This clear, graduated lab tube holds 45 mL, sees -86 °C and 121 °C steam, and spins at 17,000 x g in adapters that follow its outside: from the tip, a rounded 6 mm end, 27.1 mm across at 15 mm height, 29.3 mm at 110.4 mm, rim at 111.8 mm. Its hinged cap lands a 33 mm rim there and pushes in a plug with a 27.45 mm sealing bead 5.1 mm below; at 100 °C 73 N lifts the cap, yet a thumb opposite the hinge must peel it out. The hinge line lies 20.2 mm off axis at rim height, with two 4 mm bands, 11 mm overall, 1.1 mm thick and 0.4 mm at the line; opposite, a 5.5 mm wide hook between legs 16 mm overall has its edge 15.95 mm off axis, 2 mm below the rim; we need 5 million a year.

Clear, steam-proof and able to fold at a 0.4 mm film: that points to injection-moulded medical polypropylene. The wall is 1.0 mm; the adapter carries the spin, and the given taper serves as draft.

The bore is 27.2 mm at the bead, so the bead is squeezed by 0.24 mm. A ridge 0.18 mm high, 3 mm below the rim, holds the bead against pressure on a 45° flank. It fades out 60° either side of the latch, so a thumb can peel the plug from there.

A 33 x 1.4 mm flange takes the cap's rim, and 17 short ribs under it keep the mouth round. A 13 mm wide lug roots the hinge bands. Opposite, flats clear the legs by at least 0.3 mm, and between them a 4.9 mm nose catches the hook by 0.55 mm. Its underside slopes 20°, so a lifted hook slides off.

Seventeen ticks from 5 to 45 mL are only 0.02 mm deep, so they leave the mould without slides.

CAD program (CadQuery, mm):

```python
"""Tube. Built from the tip up."""

import math
import cadquery as cq

WALL, DRAFT, EDGE_R, ROOT_R = 1.0, 1, 0.4, 0.7
RIM_Z, TOP_R, KNEE_R, KNEE_Z, TIP_R = 111.8, 14.65, 13.55, 15, 3
KNEE_FILLET, TIP_FILLET = 2.5, 1.5
DIMPLE_R, DIMPLE_H = 1.5, 0.2
FLANGE_R, FLANGE_T = 16.5, 1.4
RIB_PLACES, RIB_R, RIB_W, RIB_H, RIB_DRAFT = 20, 16.3, 2.6, 1.8, 4
LEAD_IN, LEAD_IN_H, LEAD_IN_R = 0.7, 1.4, 1.5  # the mouth's lead-in
RIDGE_H, RIDGE_DEPTH, RIDGE_LEAD, RIDGE_R = 0.18, 3, 12, 0.1  # height, depth under the rim, lead-in, crest
RUN_OUT, RUN_OUT_OFFSET = 60, 0.4  # it ends this many degrees from the latch, on a circle this far off centre
HOLD_ANGLE = 45  # the flanks by which ridge and bead hold, and are stripped from the tool
TICKS, FIRST_ML, STEP_ML = 17, 5, 2.5
HAIRLINES, HAIR_PITCH, HAIR_DEPTH, HAIR_FLANK = 8, 0.05, 0.02, 55
TICK_START, LONG_TICK, SHORT_TICK = -23, 52, 25
FILL_LINE_START, FILL_LINE = 60, 240
RIM_T = 1.1
HINGE_X, HINGE_W, LOOP_R, STRAND_T = -20.2, 11, 1.8, 1.1
LUG_X, LUG_W, LUG_PLACES = -16.3, 13, 3
STRAND_W, FILM_T = 4, 0.4
LATCH_W = 16
LEG_LEAN = 5
TAB_X = 22.1
WINDOW_W, HOOK_REACH, HOOK_PLAY, HOOK_LAND = 5.5, 0.55, 0.6, 0.2
NOSE_ANGLE = 40
FLAT_ANGLE = 25
RELEASE_ANGLE = 20  # under the nose: a lifted tab slides the hook off, pressure in the tube does not
LEG_PLAY = 0.3  # between the legs and the flange, in front of its flats and beside its nose


def tan(degrees):
    return math.tan(math.radians(degrees))


NECK_Z = RIM_Z - FLANGE_T
TAPER = (TOP_R - KNEE_R) / (NECK_Z - KNEE_Z)
CONE_ANGLE = math.degrees(math.atan2(KNEE_R - TIP_R, KNEE_Z))
INNER_KNEE_Z = KNEE_Z + WALL * tan(CONE_ANGLE / 2)
FLOOR_R = TIP_R - WALL * tan(45 - CONE_ANGLE / 2)
PARTING = LOOP_R - STRAND_T  # flange and cap are widest this far from their meeting faces
HOOK_X, HOOK_Z = FLANGE_R - HOOK_REACH, -FLANGE_T - HOOK_PLAY


def bore_r(z):
    return KNEE_R - WALL + TAPER * (z - KNEE_Z)


def edge_r(z):
    """The drafted edge of flange and cap, this far from their meeting faces."""
    return FLANGE_R - abs(z - PARTING) * tan(RIB_DRAFT)


def leg_x(z):
    """The inner face of the latch's legs."""
    return HOOK_X + (HOOK_Z - z) * tan(LEG_LEAN)


def level(ml):
    """The height to which this volume fills the tube."""
    r = bore_r(INNER_KNEE_Z)
    cone = math.pi / 3 * (INNER_KNEE_Z - WALL) * (r**2 + r * FLOOR_R + FLOOR_R**2)
    return INNER_KNEE_Z + ((r**3 + 3 * TAPER * (1000 * ml - cone) / math.pi) ** (1 / 3) - r) / TAPER


def peak(radius, a, b):
    """How far the corner between flanks of a and b degrees stands beyond its rounded crest."""
    return radius * (math.cos(math.radians(a - b) / 2) / math.cos(math.radians(a + b) / 2) - 1)


def rounded(points, fillets):
    """The polygon through these points, with some of its corners rounded."""
    sketch = cq.Sketch().polygon([*points, points[0]])
    for corner, radius in fillets:
        sketch = sketch.reset().vertices(cq.selectors.NearestToPointSelector(corner)).fillet(radius)
    return sketch.reset()


def half_loop():
    """The lower half of the folded strands, with the film's middle at the rim."""
    rim = cq.Workplane(origin=(0, 0, RIM_Z))
    return (
        cq.Workplane("XZ", origin=(0, HINGE_W / 2, RIM_Z))
        .moveTo(HINGE_X / 2, 0)
        .slot2D(-HINGE_X, 2 * LOOP_R)
        .moveTo((HINGE_X + FILM_T - FLANGE_R) / 2, 0)
        .slot2D(-HINGE_X - FILM_T - FLANGE_R, 2 * PARTING)
        .extrude(HINGE_W)
        .cut(rim.box(-3 * HINGE_X, 2 * HINGE_W, 2 * LOOP_R, centered=(True, True, False)))
        .cut(rim.box(-3 * HINGE_X, HINGE_W - 2 * STRAND_W, 3 * LOOP_R))
        .cut(rim.circle(FLANGE_R - RIM_T / 2).extrude(-2 * LOOP_R))
    )


def strand_roots(z):
    y = (HINGE_W - STRAND_W) / 2
    return cq.selectors.NearestToPointSelector((LUG_X, -y, z)) + cq.selectors.NearestToPointSelector((LUG_X, y, z))


def lug():
    """The block in flange and ribs that carries the hinge, drafted both ways from the parting."""
    plan = cq.Sketch().push([(LUG_X / 2, 0)]).rect(-LUG_X, LUG_W).reset().vertices("<X").fillet(ROOT_R).reset()
    parting = cq.Workplane(origin=(0, 0, RIM_Z - PARTING)).placeSketch(plan)
    return (
        parting.extrude(PARTING, taper=RIB_DRAFT)
        .union(parting.extrude(PARTING - FLANGE_T - RIB_H, taper=RIB_DRAFT))
        .cut(cq.Workplane().circle(TOP_R - WALL / 5).extrude(2 * RIM_Z))
    )


def ridge():
    """Stands in the bore above the seal. The squeezed bead draws the plug's shank clear of its crest"""
    z = RIM_Z - RIDGE_DEPTH
    r, back = bore_r(z) - RIDGE_H - peak(RIDGE_R, RIDGE_LEAD, HOLD_ANGLE), RIDGE_H + RIDGE_R / 2
    section = rounded(
        [(r, z), (r + back, z - back / tan(HOLD_ANGLE)), (r + back, z + back / tan(RIDGE_LEAD))],
        [((r, z), RIDGE_R)],
    )
    run_out = (
        cq.Workplane(origin=(RUN_OUT_OFFSET, 0, z - RIDGE_DEPTH))
        .circle(bore_r(z) - RUN_OUT_OFFSET * math.cos(math.radians(RUN_OUT)))
        .extrude(2 * RIDGE_DEPTH)
    )
    return cq.Workplane("XZ").placeSketch(section).revolve().cut(run_out)


def flats():
    """The room for the latch in flange and ribs. Its upper slope leads the legs in"""
    x = leg_x(-FLANGE_T) - LEG_PLAY
    return (
        cq.Workplane("XZ", origin=(0, LATCH_W / 2, 0))
        .polyline([
            (x - FLANGE_T * tan(FLAT_ANGLE), RIM_Z), (x, NECK_Z), (x - RIB_H * tan(RIB_DRAFT), NECK_Z - RIB_H),
            (TAB_X, NECK_Z - RIB_H), (TAB_X, RIM_Z),
        ])
        .close()
        .extrude(LATCH_W)
    )


def nose():
    """The catch between the flats: a ramp above, and a slight slope below"""
    depth, width = FLANGE_R - TOP_R + WALL / 4, WINDOW_W - 2 * LEG_PLAY
    tip = HOOK_LAND / (tan(RELEASE_ANGLE) + 1 / tan(NOSE_ANGLE))  # the slopes meet this far outside the flange
    back, top = TOP_R - WALL, NECK_Z + HOOK_LAND + FLANGE_T
    slopes = (
        cq.Workplane("XZ", origin=(0, WINDOW_W / 2, 0))
        .polyline([
            (FLANGE_R + tip, NECK_Z + tip * tan(RELEASE_ANGLE)),
            (FLANGE_R - FLANGE_T * tan(NOSE_ANGLE), top),
            (back, top),
            (back, NECK_Z - (FLANGE_R - back) * tan(RELEASE_ANGLE)),
        ])
        .close()
        .extrude(WINDOW_W)
    )
    return (
        cq.Workplane(origin=(0, 0, NECK_Z))
        .moveTo(FLANGE_R - depth / 2, 0)
        .rect(depth, width)
        .extrude(FLANGE_T, taper=DRAFT)
        .moveTo(FLANGE_R - depth / 2, 0)
        .rect(depth, width)
        .extrude(-FLANGE_T, taper=DRAFT)
        .intersect(slopes)
    )


floor, knee = (FLOOR_R, WALL), (bore_r(INNER_KNEE_Z), INNER_KNEE_Z)
seat, brim = (bore_r(RIM_Z - LEAD_IN_H), RIM_Z - LEAD_IN_H), (edge_r(0), RIM_Z)

# Cone, barrel and flange, with a dimple opposite the gate
section = rounded(
    [(0, 0), (TIP_R, 0), (KNEE_R, KNEE_Z), (TOP_R, NECK_Z), (edge_r(FLANGE_T), NECK_Z), (FLANGE_R, RIM_Z - PARTING),
     brim, (seat[0] + LEAD_IN, RIM_Z), seat, knee, floor, (0, WALL)],
    [
        ((TIP_R, 0), TIP_FILLET),
        (floor, TIP_FILLET - WALL),
        ((KNEE_R, KNEE_Z), KNEE_FILLET),
        (knee, KNEE_FILLET - WALL),
        (seat, LEAD_IN_R),
        ((TOP_R, NECK_Z), EDGE_R),
        (brim, EDGE_R),
    ],
)
ball_r = (DIMPLE_R**2 + DIMPLE_H**2) / (2 * DIMPLE_H)
half_arc = math.asin(DIMPLE_R / ball_r) / 2
dimple = (
    cq.Workplane("XZ")
    .moveTo(0, WALL + DIMPLE_H)
    .threePointArc(
        (ball_r * math.sin(half_arc), WALL + DIMPLE_H - ball_r * (1 - math.cos(half_arc))),
        (DIMPLE_R, WALL),
    )
    .lineTo(0, WALL)
    .close()
    .revolve()
)
tube = cq.Workplane("XZ").placeSketch(section).revolve().union(dimple).union(ridge())

# Ribs under the flange, the hinge on its lug, and the latch's catch
pitch, ribs = 360 / RIB_PLACES, RIB_PLACES - LUG_PLACES
tube = (
    tube.union(
        cq.Workplane(origin=(0, 0, NECK_Z))
        .polarArray(TOP_R - WALL / 2, -pitch * (ribs - 1) / 2, pitch, ribs, fill=False)
        .rect(RIB_R - TOP_R + WALL / 2, RIB_W, centered=(False, True))
        .extrude(-RIB_H, taper=RIB_DRAFT)
    )
    .union(lug())
    .union(half_loop())
    .edges(strand_roots(RIM_Z - LOOP_R))
    .fillet(ROOT_R)
    .cut(flats())
    .union(nose())
)

# Ticks, long and short in turn, and the fill line round the back
ticks = [(level(FIRST_ML + i * STEP_ML), TICK_START, SHORT_TICK if i % 2 else LONG_TICK) for i in range(TICKS)]
flare = 2 * HAIR_DEPTH * tan(HAIR_FLANK)
end = (HAIRLINES - 1) * HAIR_PITCH / 2
crest = HAIR_PITCH / 2 / tan(HAIR_FLANK)  # height of the crests left between the hairlines
hairlines = [
    (HAIR_DEPTH, -end - flare),
    *[(-HAIR_DEPTH + (crest if i % 2 else 0), i * HAIR_PITCH / 2 - end) for i in range(2 * HAIRLINES - 1)],
    (HAIR_DEPTH, end + flare),
]
for z, start, length in [*ticks, (ticks[-1][0], FILL_LINE_START, FILL_LINE)]:
    tube = tube.cut(
        cq.Workplane("XZ")
        .polyline([(bore_r(z) + WALL + x, z + y) for x, y in hairlines])
        .close()
        .revolve(length, (0, 0, 0), (0, 1, 0))
        .rotate((0, 0, 0), (0, 0, 1), start - 90)
    )

result = tube
```
